- A landing leg, 17 mm tube with a 2 mm wall, is welded square onto the outside of a hull tube: aluminium 6061, 120 mm outside, 3 mm wall. This part backs up the hull's wall from inside, under the leg.
- Datum: the point where the leg's axis meets the bore, radius 57 mm.
- Load: 150 N sideways at the foot, 197 mm from the hull's skin, so 30 N m at the wall.
- A leak sensor strip lies along the bore; its near edge is 26.5 degrees round from the leg's axis and must stay free.
- It goes in while the tube is open at both ends, and the hull's wall stays unpierced here.
- Inside the hull it is dry.
- 480 are needed a year.

The leg's 30 N m arrives on a ring only 17 mm across, too local for a 3 mm wall. A 4 mm plate behind it helps: even unbonded, the two bend with (3³ + 4³)/(4 × 3²) = 2.5 times the strength of the wall alone.

The pad is 50 mm long and covers 50 degrees of the bore, about 50 mm of arc, so it reaches well past the leg on every side. Its edge, at 25 degrees, stays 1.5 mm short of the leak strip.

It is laser-cut from 5052-H32 sheet and rolled to 57 mm outside radius, to lie against the bore. A 16 mm hole in the middle takes a plug weld. That ties pad and wall together right under the leg, and a torch reaches it from the tube's end more easily than a seam all round. The pad seals nothing, so its rim needs no weld.

The part in build123d (millimetres):

```python
"""Leg pad. Doubles the hull's wall inside, over a leg; plug-welded through its hole while the tube is open at both ends. It seals nothing.
The origin is the middle of one straight edge, on the outer face; the tube's axis runs along y at z = 57. The leg's axis meets the bore at the hole's centre, 25 degrees round toward +x, at (24.1, 0, 5.3)."""

import math
from build123d import *

HULL_D = 120
HULL_WALL = 3
LEG_PAD_LONG, LEG_PAD_ARC, LEG_PAD_HOLE = 50, 50, 16
PLATE_T = 4
COARSE = {2: 0.4, 2.5: 0.45, 3: 0.5, 4: 0.7, 5: 0.8, 6: 1, 10: 1.5}


def sin(degrees):
    return math.sin(math.radians(degrees))


def cos(degrees):
    return math.cos(math.radians(degrees))


HULL_R = HULL_D / 2
Y = Vector(0, 1, 0)
Z = Vector(0, 0, 1)
BASE = (Align.CENTER, Align.CENTER, Align.MIN)


def at(origin, z, x=None):
    """The place whose z axis points along z."""
    return Plane(origin=origin, x_dir=x, z_dir=z).location


def hole(d, mouth, into, depth, tap_depth=0, pitch=None):
    """A hole from its mouth; with tap_depth, d is its thread."""
    pitch = pitch or COARSE.get(d)
    thread = {"tap": d, "pitch": pitch, "tap_depth": tap_depth, "d": round(d - pitch, 2)} if tap_depth else {}
    return {"d": d, "at": Vector(mouth), "along": Vector(into), "depth": depth, **thread}


def drill(holes):
    for each in holes:
        with Locations(at(each["at"], each["along"])):
            Cylinder(each["d"] / 2, each["depth"], align=BASE, mode=Mode.SUBTRACT)
            if "tap" in each:
                Cylinder(each["tap"] / 2, each["tap_depth"], align=BASE, mode=Mode.SUBTRACT)


wall = HULL_R - HULL_WALL
middle = Vector(sin(LEG_PAD_ARC / 2), 0, -cos(LEG_PAD_ARC / 2))
with BuildPart() as doubler:
    with BuildSketch(Plane.YZ):
        Rectangle(LEG_PAD_LONG, PLATE_T, align=(Align.CENTER, Align.MIN))
    revolve(axis=Axis(Z * wall, -Y), revolution_arc=LEG_PAD_ARC)
    drill([hole(LEG_PAD_HOLE, (Z + middle) * wall, -middle, 2 * PLATE_T)])

result = doubler.part
```
